Lower housing of a motorised valve drive, 4,000 a year. Datum: foot face z 0, output axis (0, 0), in mm.
- Foot: ISO 5211 F04 (M5 on 42) and F05 (M6 on 50), 45° apart.
- Output shaft 24; bush 28 outside, z 7.5 to 19.5, with a 1.5 cord O-ring below.
- Flanged bushes: 10 outside at (29.9, 12.7), seat z 18; 8 outside at (41.2, -7.6), seat z 33. Their shafts carry wheels of radius 19, z 34.7 to 43.7, and radius 18.6, z 44.5 to 48.5.
- Override shaft 8 at (30.7, -30.5), sprung upward. Turning it 100° must draw its cross pin, 3 thick at z 11, down 5 and hold it. Its lever, 6 thick, swings from 240° at z 11 to 340° at z 6 (angles from +x) and needs a stop at each end.
- Gear plate with the upper bearings: 84 across, centred (19, 0), underside z 50.
- Cover: 89.2 bore, centred (19, 0), joint at z 49.5; four M5 screws on a 108 circle round the same centre, at 45° to the axes.
- Sector gear, 166° wide, radius 25.9, z 19.5 to 34.1, its middle turning from -45° to 45° (from +x): stop it 4° past each end, at up to 64 Nm.
- M25 × 1.5 cable entry; cable kept off the gears.
- Remote pipework, IP67.

So many bosses, posts and seats in one housing suit die casting, and 4,000 a year pays for the tool. The base is A380, powder coated, with the fits machined. Side walls are about 3.3 mm, the floor is 2.5 mm, and the outside has 1.5° of draft.

Five posts carry the gear plate, three with M4 threads and two with 4 mm dowel holes that line up the bearings. Two of the posts also stop the sector. It meets them about 19 mm from the axis, so 64 Nm pushes with 64 / 0.019 = 3.4 kN. Each post runs out into the side wall for support.

The output bush is pressed onto a shoulder and closes the O-ring's groove, so no undercut is needed. The groove's 26.4 mm bore squeezes the cord by about 20%.

A ramp under the floor draws the override pin down. Its crest is 5.6 mm deep and then falls back to 5 mm, so the spring holds the shaft there.

A wall up to 1 mm below the plate separates cable and gears.

The part in CadQuery (millimetres):

```python
"""Base."""

import cadquery as cq
from math import asin, atan2, cos, degrees, radians, sin, sqrt, tan

END_PLAY = 0.2
LEAD_IN = 1
LEAD_ANGLE = 30
DRAFT = 1.5
F04 = 42
F05 = 50
RECESS_D = 30
RECESS_DEPTH = 3
CENTRE = (19, 0)
ARM_R, FOOT_BOSS_R, BOWL_Z, FLOOR_Z, RIM_Z, SEAM_Z = 34.5, 6, 15.5, 18, 41, 49.5
BOWL_R, RIM_R, ROOM_R = 44.9, 48.2, 42.7
LIP_R = 44.5
LIP_H = 6
SEAL_W = 2.1
EAR_CIRCLE = 54
EAR_D = 10.6
ENTRY_Z, ENTRY_D, ENTRY_Y, ENTRY_THREAD, ENTRY_TAP, ENTRY_DEPTH = 31, 30, 57.5, 25, 10, 18.5  # cable entry
WELL, WELL_WALL = (13, 31, 2.9), (9, 33.5, 0.6)  # the cable's well and the foot of its wall: from x, to x, distance from the gears
LEVER_D = 6
LEVER_Z = 11
LEVER_WAY = 240
SECTOR, SLOW_PINION = (1.25, 40, -0.3, 19.5, 34.1), (1.25, 12, 0.3, 19.2, 34.7)
SLOW_WHEEL, FAST_PINION = (0.8, 46, -0.3, 34.7, 43.7), (0.8, 12, 0.3, 34.2, 44.5)
FAST_WHEEL = (0.7, 51, 0, 44.5, 48.5)
IDLER = (0.7, 21, 0, 44.5, 48.5)
OUT_D = 24
OUT_SEAL_D = 26.4
BUSHES = {"main": (OUT_D, 28, 12, 0, 0), "top": (12, 14, 5, 20, 1), "slow": (8, 10, 7.5, 15, 1),
          "small": (6, 8, 4, 12, 1), "cover": (8, 10, 8, 0, 0), "idler": (6, 8, 4, 0, 0)}  # bore, outside, length, flange and its thickness
MAIN_SEAT_Z = SECTOR[3] - BUSHES["main"][2]
SLOW_SEAT_Z = 10
FAST_SEAT_Z = 27
PLATE_Z = 50
POST_R = 37
POST_D = 9.6
DOWEL_D = 4
RELEASE_D = 8
GUIDE_D = 12.4
GUIDE_TOP = 27
DROP = 5
SWING = 100
PIN_D = 3
RAMP_R = (6.8, 11)
STOP_D = 6
RAMP = ((-12, 0), (4, 0), (18, 1.4), (37, 2.8), (56, 4.2), (76, DROP + 0.6), (81, DROP + 0.6), (91, DROP), (SWING + 12, DROP))  # angle, drop
SPRINGS = {"release": (1.4, 16.5, 3, 24.5, 15.3), "idler": (0.7, 9.8, 2.5, 14, 8.4),
           "manual": (0.9, 10.6, 4, 21.5, 13)}  # wire, outside, active coils, free and fitted length
SPRING_Z = 18.5
FAST_BOSS_Z = FAST_PINION[3] - END_PLAY - 1


def polar(r, angle, at=(0, 0)):
    return at[0] + r * cos(radians(angle)), at[1] + r * sin(radians(angle))


def bearing(a, b):
    return degrees(atan2(b[1] - a[1], b[0] - a[0]))


def slope(angle):
    return tan(radians(angle))


def centres(a, b):
    return a[0] * (a[1] + b[1]) / 2


def tip_d(gear):
    return gear[0] * (gear[1] + 2 + 2 * gear[2])


SLOW = polar(centres(SECTOR, SLOW_PINION), 23)
FAST = polar(centres(SLOW_WHEEL, FAST_PINION), -61, SLOW)
RELEASE = polar(centres(FAST_WHEEL, IDLER), 245.5, FAST)
EARS = [polar(EAR_CIRCLE, a, CENTRE) for a in range(45, 360, 90)]
F04_HOLES = [polar(F04 / 2, a) for a in range(0, 360, 90)]
F05_HOLES = [polar(F05 / 2, a) for a in range(45, 360, 90)]
PLATE_SCREWS = [polar(POST_R, a, CENTRE) for a in (20, 162.7, -162.7)]  # the last two posts stop the sector
DOWELS = [polar(POST_R, a, CENTRE) for a in (120, 240)]
PIN_WAY = LEVER_WAY + 90


def turned(at, angle):
    """A place in a sketch, turned by an angle."""
    return cq.Location((*at, 0), (0, 0, 1), angle)


def spin(points, *places, rounds=()):
    """Revolves an outline of (r, z) about an upright axis at each place; rounds: (corner's number, radius)."""
    outline = cq.Sketch().polygon([*points, points[0]])
    for corner, radius in rounds:
        nearest = cq.selectors.NearestToPointSelector((*points[corner], 0))
        outline = outline.reset().vertices(nearest).fillet(radius)
    body = cq.Workplane("XZ").placeSketch(outline.reset()).revolve(360, (0, 0, 0), (0, 1, 0)).val()
    return cq.Workplane("XY").pushPoints(places or [(0, 0)]).eachpoint(lambda loc: body.moved(loc))


def rod(d, z0, z1, *places, draft=0):
    """A cylinder along z at each place; with draft, d holds at z1 and grows toward z0."""
    foot_r = d / 2 + abs(z1 - z0) * slope(draft)
    return spin([(0, z0), (foot_r, z0), (d / 2, z1), (0, z1)], *places)


def drafted(sketch, z0, z1, angle=DRAFT):
    """Extrudes a sketch up or down from z0, where it is full size, to z1."""
    block = cq.Workplane("XY").placeSketch(sketch).extrude(abs(z1 - z0), taper=angle)
    if z1 < z0:
        block = block.mirror("XY")
    return block.translate((0, 0, z0))


def lead_in(d, z, length, *places):
    """The cone at the lower mouth, at z, of a bore that takes an O-ring"""
    return rod(d, z, z + length, *places, draft=LEAD_ANGLE)


def bowl_r(z):
    return BOWL_R + (z - BOWL_Z) * slope(DRAFT)


def ears(wall_r, z):
    """The four screw lugs, from the seam to z, blended into the wall."""
    half, blend = EAR_D / 2, 3
    reach = sqrt((wall_r + blend) ** 2 - (half + blend) ** 2)  # the blend meets the lug's side here
    root = degrees(asin((half + blend) / (wall_r + blend)))  # and the wall at this angle from the lug
    lugs = cq.Workplane("XY").moveTo(*polar(-half, 135, polar(reach, 45)))
    for a in range(45, 360, 90):
        lugs = (
            lugs
            .lineTo(*polar(-half, a + 90, polar(EAR_CIRCLE, a)))
            .tangentArcPoint(polar(half, a + 90, polar(EAR_CIRCLE, a)), relative=False)
            .lineTo(*polar(half, a + 90, polar(reach, a)))
            .tangentArcPoint(polar(wall_r, a + root), relative=False)
            .tangentArcPoint(polar(wall_r, a + 90 - root), relative=False)
            .tangentArcPoint(polar(-half, a + 180, polar(reach, a + 90)), relative=False)
        )
    return drafted(cq.Sketch().face(lugs.close().val()), SEAM_Z, z).translate((*CENTRE, 0))


def well_outline(x0, x1, gap):
    """All the room that the sector and the slow wheel leave behind the cable entry"""
    return (
        cq.Sketch()
        .polygon([(x0, 20), (x1, 20), (x1, ENTRY_Y), polar(40, bearing(CENTRE, DOWELS[0]), (x0, 20)), (x0, 20)])
        .push([(0, 0)])
        .circle(tip_d(SECTOR) / 2 + gap, mode="s")
        .push([SLOW])
        .circle(tip_d(SLOW_WHEEL) / 2 + gap, mode="s")
        .clean()
        .reset()
        .vertices()
        .fillet(2.5)
        .reset()
    )


def base_room():
    """The gear chamber, round its posts and bosses. All of it"""
    top, well, wall = SEAM_Z + LIP_H, well_outline(*WELL), well_outline(*WELL_WALL)
    chamber = [(0, FLOOR_Z), (ROOM_R - 1, FLOOR_Z), (ROOM_R, top), (0, top)]
    posts = (
        cq.Sketch()
        .push([turned(polar(5, bearing(CENTRE, at), at), bearing(CENTRE, at)) for at in PLATE_SCREWS + DOWELS])
        .slot(10, POST_D)
        .reset()
    )
    return (
        spin(chamber, CENTRE, rounds=[(1, 1)])
        .cut(drafted(posts, BOWL_Z, PLATE_Z, 1.2))
        .cut(drafted(wall, BOWL_Z, PLATE_Z - 1, 1.2))
        .cut(rod(13, BOWL_Z, FAST_BOSS_Z, FAST, draft=3))
        .cut(rod(SPRINGS["release"][1] + 3, BOWL_Z, SPRING_Z, RELEASE, draft=5))
        .cut(rod(GUIDE_D, SPRING_Z, GUIDE_TOP, RELEASE, draft=3))
        .union(drafted(well, PLATE_Z - 1, FLOOR_Z + 1, 1.2).intersect(spin(chamber, CENTRE)))
    )


def ramp():
    """Draws the lever down; the pin rests at its start and on the flat behind its crest"""
    rest, top = LEVER_Z + PIN_D / 2, FLOOR_Z - 1
    sections = []
    for angle, drop in RAMP:
        lean = (top - rest + drop) * slope(3)
        outline = [(RAMP_R[0], rest - drop), (RAMP_R[1], rest - drop), (RAMP_R[1] + lean, top), (RAMP_R[0] - lean, top)]
        points = [cq.Vector(*polar(r, PIN_WAY + angle, RELEASE), z) for r, z in outline]
        sections.append(cq.Wire.makePolygon(points, close=True))
    return cq.Workplane(obj=cq.Solid.makeLoft(sections, True))


def base_form():
    foot = (
        cq.Sketch()
        .push([turned((0, 0), a) for a in range(45, 360, 90)])
        .polygon([(0, 0), (15, -16), (ARM_R, -3), (ARM_R, 3), (15, 16), (0, 0)])
        .push(F04_HOLES)
        .circle(FOOT_BOSS_R)
        .clean()
        .reset()
        .vertices()
        .fillet(2)
        .reset()
    )
    entry = cq.Solid.makeCone(ENTRY_D / 2 + 20 * slope(DRAFT), ENTRY_D / 2, 20,
                              cq.Vector(CENTRE[0], ENTRY_Y - 20, ENTRY_Z), cq.Vector(0, 1, 0))
    boss = (
        cq.Sketch()
        .push([turned((SLOW[0] * 0.84, SLOW[1] * 0.84), bearing((0, 0), SLOW))])
        .slot(centres(SECTOR, SLOW_PINION) * 0.32, 16)
        .reset()
    )
    base = (
        drafted(foot, FLOOR_Z, 0)
        .cut(spin([(BOWL_R - 6, FLOOR_Z), (BOWL_R + 9, BOWL_Z - 2), (BOWL_R + 9, FLOOR_Z)], CENTRE))
        .union(spin([(0, BOWL_Z), (BOWL_R, BOWL_Z), (bowl_r(RIM_Z - 1), RIM_Z - 1), (RIM_R - 0.4, RIM_Z), (RIM_R, SEAM_Z), (LIP_R, SEAM_Z),
                     (LIP_R, SEAM_Z + LIP_H), (0, SEAM_Z + LIP_H)], CENTRE, rounds=[(1, 4), (2, 1), (3, 1)]))
        .union(ears(RIM_R - 0.5, RIM_Z + 0.8))
        .union(cq.Workplane(obj=entry))
        .union(drafted(boss, BOWL_Z, SLOW_SEAT_Z - 3, 3))
        .union(ramp())
    )
    for turn, side, r, z in ((0, -1, 10.8, LEVER_Z), (SWING, 1, 14.2, LEVER_Z - DROP)):  # the lever's two stops
        angle = LEVER_WAY + turn + side * degrees(asin((LEVER_D + STOP_D + 0.3) / 2 / r))
        base = base.union(rod(STOP_D, BOWL_Z + 2, z - 2, polar(r, angle, RELEASE), draft=3))
    return (
        base
        .cut(base_room())
        .cut(rod(5, 0, BOWL_Z - 1, *[polar(20.5, a + s * 21) for a in range(45, 360, 90) for s in (1, -1)], draft=2.5))  # cored
        .cut(lead_in(RELEASE_D - 0.8, BOWL_Z, 2 * LEAD_IN, RELEASE))
        .cut(rod(7.5, BOWL_Z - 1, FAST_SEAT_Z - 3, FAST, draft=4))
    )


def blind(d, depth, z, way, *places):
    """Holes from the face z, upward (way 1) or downward (-1), that end in a drill's point."""
    return spin([(0, z), (d / 2, z), (d / 2, z + way * depth), (0, z + way * (depth + d / 2 * slope(20)))], *places)


FOOT_TAP, POST_TAP = 11.5, 10  # depth of thread


def tapped(body, d, pitch, depth, z, way, *places):
    return (
        body
        .cut(rod(d, z, z + way * depth, *places))
        .cut(blind(d - pitch, depth + 3 * pitch, z, way, *places))
    )


base = (
    base_form()
    .cut(rod(RECESS_D, 0, RECESS_DEPTH))
    .cut(rod(OUT_D + 0.4, 0, FLOOR_Z))
    .cut(rod(OUT_SEAL_D, MAIN_SEAT_Z - SEAL_W, FLOOR_Z))
    .cut(rod(BUSHES["main"][1], MAIN_SEAT_Z, FLOOR_Z))  # the bush is pressed home on this shoulder, and closes the seal's groove
    .cut(rod(BUSHES["slow"][1], SLOW_SEAT_Z, FLOOR_Z, SLOW))
    .cut(rod(BUSHES["small"][1], FAST_SEAT_Z, FAST_BOSS_Z, FAST))
    .cut(rod(RELEASE_D, BOWL_Z, GUIDE_TOP, RELEASE))
)
base = tapped(base, 5, 0.8, FOOT_TAP, 0, 1, *F04_HOLES)
base = tapped(base, 6, 1, FOOT_TAP, 0, 1, *F05_HOLES)
base = tapped(base, 4, 0.7, POST_TAP, PLATE_Z, -1, *PLATE_SCREWS)
base = base.cut(blind(DOWEL_D, POST_TAP, PLATE_Z, -1, *DOWELS))
base = base.cut(rod(5, RIM_Z, SEAM_Z, *EARS))
for d, depth in ((ENTRY_THREAD, ENTRY_TAP), (ENTRY_THREAD - 1.5, ENTRY_DEPTH)):
    base = base.cut(cq.Workplane("XZ", origin=(CENTRE[0], ENTRY_Y, ENTRY_Z)).circle(d / 2).extrude(depth))

result = base
```
